A guide wheel turns thin plastic sleeve from its reel into our machine. It needs a stand on a flat arm, 25 mm wide and 6 mm thick.

Take the middle of the stand's foot, on the arm's top, as zero. Two M3 screws, 12 long, come up through the arm, 5.5 mm to the left and right of it. The wheel's axis points forward and 40 degrees up, and starts from a seat 3 mm in front of zero and 17.7 mm above it. On that seat stands a spacer of 8 mm diameter and 4 mm length, then a 5 mm wide ball bearing, held by an M5 x 16 screw. The wheel is 68 in diameter, and its near face runs 3 mm from the seat.

The sleeve pulls with less than 3 N, but people knock against the wheel; allow 20 N at the rim. Behind the seat there is 30 mm of room. 200 a year.

The wheel needs one flat seat, square to an axis that leans. A block with a sloping front gives that directly, without a bent bracket that could spring when someone knocks the wheel. I mill it from 6061-T6, lying on its side, so foot and slope are cut in one holding and their angle is true.

The block is 18 wide, 20 deep and 26 high. The slope takes 14 mm off the top's depth, so the seat is nearly 22 mm long and the 8 mm spacer stands well inside it.

The M5 thread is square to the slope and 9.5 deep. Spacer and bearing take 9 mm of the 16 mm screw, so 7 mm engage and it cannot bottom. In the foot are two M3 threads, 7 deep; after the 6 mm arm the screws use 6 of that. They stand 5.5 to either side, and the M5 hole passes above and between them.

The model, in FreeCAD:

```python
"""Wheel post."""

import math
import FreeCAD as App
import Part
from FreeCAD import Vector

DOWN = Vector(0, 0, -1)


def cos(angle):
    return math.cos(math.radians(angle))


def sin(angle):
    return math.sin(math.radians(angle))


def tan(angle):
    return math.tan(math.radians(angle))


PITCH = {2.5: 0.45, 3: 0.5, 4: 0.7, 5: 0.8}
WHEEL_TILT = 40
WHEEL_POST_W, WHEEL_POST_D, WHEEL_POST_H, WHEEL_SLOPE = 18, 20, 26, 14
WHEEL_POST_SCREWS = [(-5.5, 0), (5.5, 0)]
AXLE = Vector(0, (WHEEL_SLOPE - WHEEL_POST_D) / 2, WHEEL_POST_H - WHEEL_SLOPE / 2 / tan(WHEEL_TILT))
AXLE_WAY = Vector(0, -cos(WHEEL_TILT), sin(WHEEL_TILT))


def both(size):
    return -size / 2, size / 2


def on_z(points, z):
    return [Vector(x, y, z) for x, y in points]


def prism(x, corners, length):
    """Extrudes (y, z) corners along x."""
    points = [Vector(x, y, z) for y, z in corners]
    return Part.Face(Part.makePolygon(points + points[:1])).extrude(Vector(length, 0, 0))


def tap(body, spots, out, size, depth):
    """A thread at its major diameter; a blind one is drilled three pitches deeper."""
    way = out * -1
    d = round(size - PITCH[size], 2)
    drilled = depth + 3 * PITCH[size]
    for at in spots:
        thread = Part.makeCylinder(size / 2, depth, at, way)
        drill = Part.makeCylinder(d / 2, drilled, at, way)
        point = Part.makeCone(d / 2, 0, d / 2 / tan(59), at + way * drilled, way)
        body = body.cut(thread.multiFuse([drill, point]))
    return body


front, back = both(WHEEL_POST_D)
post = prism(-WHEEL_POST_W / 2, [(front, 0), (back, 0), (back, WHEEL_POST_H), (front + WHEEL_SLOPE, WHEEL_POST_H),
                                 (front, WHEEL_POST_H - WHEEL_SLOPE / tan(WHEEL_TILT))], WHEEL_POST_W)
top_back = Vector(0, back, WHEEL_POST_H)
post = post.makeFillet(1, [e for e in post.Edges if (e.CenterOfMass - top_back).Length < 0.01])
post = tap(post, [AXLE], AXLE_WAY, 5, 9.5)
post = tap(post, on_z(WHEEL_POST_SCREWS, 0), DOWN, 3, 7)

result = post.removeSplitter()
Part.show(result)
```
